Inside a surgical grasper's shaft, this rod pulls two jaws shut and pushes them open. Datum: the axis of the cross pin at its front end.

- The 1.52 mm cross pin must sit fast in the rod. A 0.8 mm link turns on it at each side, and links and rod share a slot 2.5 mm wide in a 5 mm round body.
- Ahead of the datum there are 2.2 mm of room.
- The slot ends 4.07 mm behind the datum at its nearest. A 2.1 mm guide bore follows, then a 3.2 mm tube.
- At the rear, a sleeve with an M2 internal thread, 4 mm deep, has its mouth at 323.1 mm. Screwing it on sets the length, nominally with 3 mm engaged.

The pull reaches 350 N, and the stroke is 1.7 mm. The rod is washed and steamed after each use. 3,000 a year.

Half-hard 304 wire, 2 mm across, runs in the 2.1 mm guide. At 350 N it carries 111 MPa, far below its 750 MPa yield.

The front end must fit between two links: 2.5 less 2 x 0.8 leaves 0.9 mm. So I coin the wire flat to 0.8 mm. It spreads to 3.9 mm, which keeps almost the same area, and is turned to a 3.7 mm eye with a rounded front. Forming the eye from the wire itself avoids a joint in the load path.

A 1.5 mm hole holds the 1.52 mm pin by a press fit. Beside it about 1.74 mm² remains, or 200 MPa on average.

The flat blends back to round 3.9 mm behind the pin, just inside the slot's end, so it never meets the guide bore.

The rear is threaded M2 and chamfered. The rod ends 326.1 mm behind the pin, which gives the sleeve its 3 mm, with room to adjust.

The model, in CadQuery:

```python
"""Rod."""

import math

import cadquery as cq

JAW_X = 11.5
PIVOT_X = 355
LEAD_IN = 0.3
ROD_D = 2
EYE_D, EYE_R, EYE_T = 3.7, 1.6, 0.8
COINED_W, COINED_TO, RUNOUT = 3.9, 1.5, 2.4
BALL_L = 17.5
ROD_SCREWED = 3
TAIL = cq.Vector(3.1, -1.15)
LINK_L = 4
EYE_HOLE = 1.5
HEAD_FROM = 1
HEAD_TO = 7
TAIL_X = JAW_X + TAIL.x
EYE_X = TAIL_X + math.sqrt(LINK_L**2 - TAIL.y**2)
POCKET_X = (HEAD_FROM + HEAD_TO) / 2
BALL_X = PIVOT_X + POCKET_X
ROD_L = BALL_X - BALL_L + ROD_SCREWED - EYE_X

runout = (
    cq.Workplane("YZ", origin=(COINED_TO, 0, 0))
    .rect(COINED_W, EYE_T)
    .workplane(offset=RUNOUT)
    .circle(ROD_D / 2)
    .loft()
)
shank = (
    cq.Workplane("YZ", origin=(COINED_TO + RUNOUT, 0, 0))
    .circle(ROD_D / 2)
    .extrude(ROD_L - COINED_TO - RUNOUT)
)
flat = (
    cq.Workplane("YZ", origin=(COINED_TO, 0, 0))
    .rect(COINED_W, EYE_T)
    .extrude(-EYE_D)
)

# the coined flat is turned to a round eye
trim = (
    cq.Sketch()
    .push([(ROD_L / 2, EYE_D / 4)])
    .rect(ROD_L + EYE_D, EYE_D / 2)
    .reset()
    .vertices("<X and >Y")
    .fillet(EYE_R)
    .reset()
)
turned = cq.Workplane("XZ").placeSketch(trim).revolve(360, (0, 0, 0), (1, 0, 0))
eye_hole = cq.Workplane("XY").circle(EYE_HOLE / 2).extrude(EYE_T, both=True)

rod = (
    runout.union(shank)
    .union(flat)
    .intersect(turned)
    .cut(eye_hole)
    .faces(">X")
    .edges()
    .chamfer(LEAD_IN)
)

result = rod
```
